Shelves in a steel cabinet hang on removable supports, one at each corner, which the buyer fits without tools. The posts are 0.8 mm painted sheet with vertical slots 2 mm wide and 12 mm high, at 25 mm pitch. Measure from the lower edge of a slot, which is the level of the shelf's underside, and from the post's face.

The shelf's long edge stands 7.5 mm from the face, and behind that edge it offers a flat 12 mm wide to rest on. It must not slide toward the post. Each support carries 75 N. Behind the post's wall there is 15.9 mm of free depth, and the cabinet's side sheet stands 8 mm from the slot's centre. One design has to fit all four corners. A cabinet takes eight, so we need 160,000 a year.

At 160,000 a year this is a progressive-die part: 1.5 mm DC01, one fold, zinc plated. The flat blade goes edge-on into the 2 mm slot.

Its hook is 11 mm high, so it passes the 12 mm slot, then drops 5 mm behind the wall. The 1.5 mm throat leaves room for painted sheet. The shelf's load keeps it seated. A small lug enters the next slot down and stops the clip swinging sideways.

The seat is folded over at the top, 7.5 mm wide and 10 mm long, from 9 to 19 mm off the post. With 75 N at 14 mm, the clip wants to tip, so its heel runs 32 mm down the post. That keeps the pull on the hook to about 35 N. A step 7 mm from the post rises 6 mm above the seat and holds the shelf's edge with 0.5 mm of play. The 3 mm hole pilots the strip through the die.

The model, in OpenSCAD:

```openscad
// Shelf clip. x stands out from the post, y is up; the hook's neck and the seat lie on y = 0.

$fn = 96;

DEPTH = 350;
STRIP = 1.5;
R = 0.8;  // inside radius of every fold
PROUD = 1;
SIDE_Y = DEPTH / 2 - PROUD;
POST = 17.5;  // square; its front is the stile
LIP_Y = SIDE_Y - POST;
SLOT_PITCH = 25;
SHELF_D = 298;
SHELF_PLAY = 0.5;

CLIP_REACH = 19;
CLIP_SEAT = 7.5;
CLIP_HEEL = 32;
CLIP_ARM = 8;
CLIP_RELIEF = 2;
CLIP_HOLE = 3;

HOOK_NECK = 6;
HOOK_NOSE = 5;
HOOK_DROP = 5;
HOOK_THROAT = 1.5;
LUG_H = 5;

CLIP_STEP = LIP_Y - SHELF_D / 2 - SHELF_PLAY;
LUG_Y = HOOK_NECK - SLOT_PITCH;

CLIP_OUTLINE = [  // from the root of the seat: relief, step, hook, lug and heel
    [CLIP_STEP + CLIP_RELIEF, -2 * CLIP_RELIEF],
    [CLIP_STEP, -2 * CLIP_RELIEF],
    [CLIP_STEP, HOOK_NECK],
    [-HOOK_NOSE, HOOK_NECK],
    [-HOOK_NOSE, -HOOK_DROP],
    [-HOOK_THROAT, -HOOK_DROP],
    [-HOOK_THROAT, 0],
    [0, 0],
    [0, LUG_Y],
    [-HOOK_NOSE, LUG_Y],
    [-HOOK_NOSE, LUG_Y - LUG_H],
    [0, LUG_Y - LUG_H],
    [0, -CLIP_HEEL],
    [CLIP_STEP, -CLIP_HEEL],
    [CLIP_REACH, -CLIP_ARM]
];

// points between the ends of a fold's arc, from angle a to angle b
function fold(r, a, b, n = $fn / 4) = [
    for (i = [1 : n - 1])
        let (t = a + (b - a) * i / n)
            [-R - STRIP + r * cos(t), R + STRIP + r * sin(t)]
];

// the arm, folded up into the seat
module seat() {
    translate([CLIP_STEP + CLIP_RELIEF, 0, 0])
        rotate([90, 0, 90])
            linear_extrude(height = CLIP_REACH - CLIP_STEP - CLIP_RELIEF)
                polygon(concat(
                    [[-CLIP_ARM, 0], [-R - STRIP, 0]],
                    fold(R + STRIP, -90, 0),
                    [[0, R + STRIP], [0, CLIP_SEAT], [-STRIP, CLIP_SEAT], [-STRIP, R + STRIP]],
                    fold(R, 0, -90),
                    [[-R - STRIP, STRIP], [-CLIP_ARM, STRIP]]
                ));
}

module clip() {
    linear_extrude(height = STRIP)
        difference() {
            // runs on into the flat of the arm
            polygon(concat(CLIP_OUTLINE, [[CLIP_REACH, -2 * CLIP_RELIEF]]));
            translate([CLIP_STEP, -CLIP_HEEL / 2])
                circle(d = CLIP_HOLE);  // pilots the strip
        }
    seat();
}

clip();
```
